An oil tank ends at the top in a neck of 4 mm steel plate, 80 mm high, under a flat frame 8 mm thick; the inner faces of both are flush, 254 mm from the tank's centre plane. When the relief valve opens at 20 kPa, the finned wall below pulls the neck's lower edge outward with about 12 N per mm of length, and this part must keep each long side of the neck from bowing. Similar stiffeners on the end walls leave 1427 mm between their faces. The coil assembly is lowered past and reaches 245 mm from the centre plane. The part lies in hot oil, and 1000 are needed a year.

The neck alone would fail. As a cantilever from the frame it sees 12 × 80 = 960 N mm per mm of length, and 4 mm plate has a modulus of 2.67 mm³ per mm: 360 MPa, above the 235 MPa yield of mild steel.

I add a flat bar inside, 6 mm thick and 80 mm high. Even if the two plates only share the bending by stiffness, the bar sees 960 × 3 / 23.3 = 124 MPa. It leaves 3 mm to the passing coil assembly.

The bar sits 4 mm higher than the neck plate, so it laps the joint between neck and frame and can be welded to both. Its 1427 mm fill the length between the end stiffeners, so the corners can be welded too. S235 flat bar welds readily to the tank and needs only two saw cuts: no holes, no bends.

CAD program (CadQuery, mm):

```python
"""Side doubler. Laps neck and frame inside, and keeps the neck from bowing out; the thin wall still meets only the neck's plate.

Drawn lying flat: Y points up in the tank, and the face at z = 0 lies against neck and frame, 254 from the tank's centre plane.
"""

import cadquery as cq

TANK_Y = 723.5
TANK_T = 4
NECK_H = 80
BORE_Y = TANK_Y - TANK_T
DOUBLER_T = 6
SIDE_DOUBLER = (2 * (BORE_Y - DOUBLER_T), NECK_H, DOUBLER_T)
ABOVE = (True, True, False)


def plate(length, width, thickness):
    return cq.Workplane("XY").box(length, width, thickness, centered=ABOVE)


result = plate(*SIDE_DOUBLER)
```
